This axle carries one driven rover wheel on the end of a leg. Measure everything outward from the wheel's middle plane.

- Two ball bearings, 8 × 16 × 5, sit in the leg with their outer faces at 60 and 121 mm. Their inner rings are 10.6 mm across.
- A 44-tooth gear lies between 68.6 and 76.6 mm. Its 8 mm bore has a flat 3.03 mm from the axis, and a 45° mouth of 9.2 mm on the outer face.
- The wheel's sleeve has the same form of bore from 28 to 59.2 mm. An M4 screw with a washer holds it from the wheel side, through a 4 mm wall that ends at 28 mm.

The axle goes in from the leg's outside, after the gear. It carries up to 44 N at the wheel's middle and 2.07 N m at motor stall, in dry dust. Six are needed a year.

The axle has to enter from outside and stop there, so it is a plain bar with one head. The head is 10.6 mm across and 2 mm thick, and bears only on the outer bearing's inner ring. The bar is 7.98 mm in diameter, to slide through both bearings.

Stainless 303 turns well and doesn't rust in the yard. One milled flat, 3 mm from the axis, drives both gear and wheel. It runs from the end at 28 mm to 76.3 mm. Its step then lies in the gear's mouth and lets the gear drift outward by only 0.3 mm. Beyond it the bar is fully round for the outer bearing.

Bending is worst at the inner bearing: 44 N × 62.5 mm = 2.75 N m. The flatted section has about 41 mm³, so the stress is 67 MPa, which is low for this steel.

The wheel end is tapped M4, 10 mm deep, and chamfered to find the bores.

The part in FreeCAD (millimetres):

```python
"""Wheel axle."""

import FreeCAD as App
import Part
from FreeCAD import Vector

PIN_HEAD = 2
F688_INNER = 10.6
AXLE_D = 8
AXLE_FLAT = 3
AXLE_THREAD = 10
AXLE_END, AXLE_SHOULDER, AXLE_HEAD = 28, 76.3, 121  # from the wheel's middle
AXLE_PLAY = 0.02


def turned(*profile):
    """A solid of revolution about z, through (radius, z) corners."""
    points = [Vector(r, 0, z) for r, z in profile]
    face = Part.Face(Part.makePolygon(points + points[:1]))
    return face.revolve(Vector(0, 0, 0), Vector(0, 0, 1), 360)


def make_wheel_axle():
    r, head, floor = (AXLE_D - AXLE_PLAY) / 2, F688_INNER / 2, AXLE_END + AXLE_THREAD
    axle = turned((0, AXLE_END), (r - 0.5, AXLE_END), (r, AXLE_END + 0.5), (r, AXLE_HEAD), (head, AXLE_HEAD), (head, AXLE_HEAD + PIN_HEAD), (0, AXLE_HEAD + PIN_HEAD))
    flat = Part.makeBox(r, 2 * r, AXLE_SHOULDER - AXLE_END, Vector(AXLE_FLAT, -r, AXLE_END))
    axle = axle.cut(flat)
    thread = turned((0, AXLE_END), (2, AXLE_END), (2, floor), (1.65, floor), (1.65, floor + 3), (0, floor + 4))  # M4
    return axle.cut(thread).removeSplitter()


result = make_wheel_axle()
Part.show(result)
```
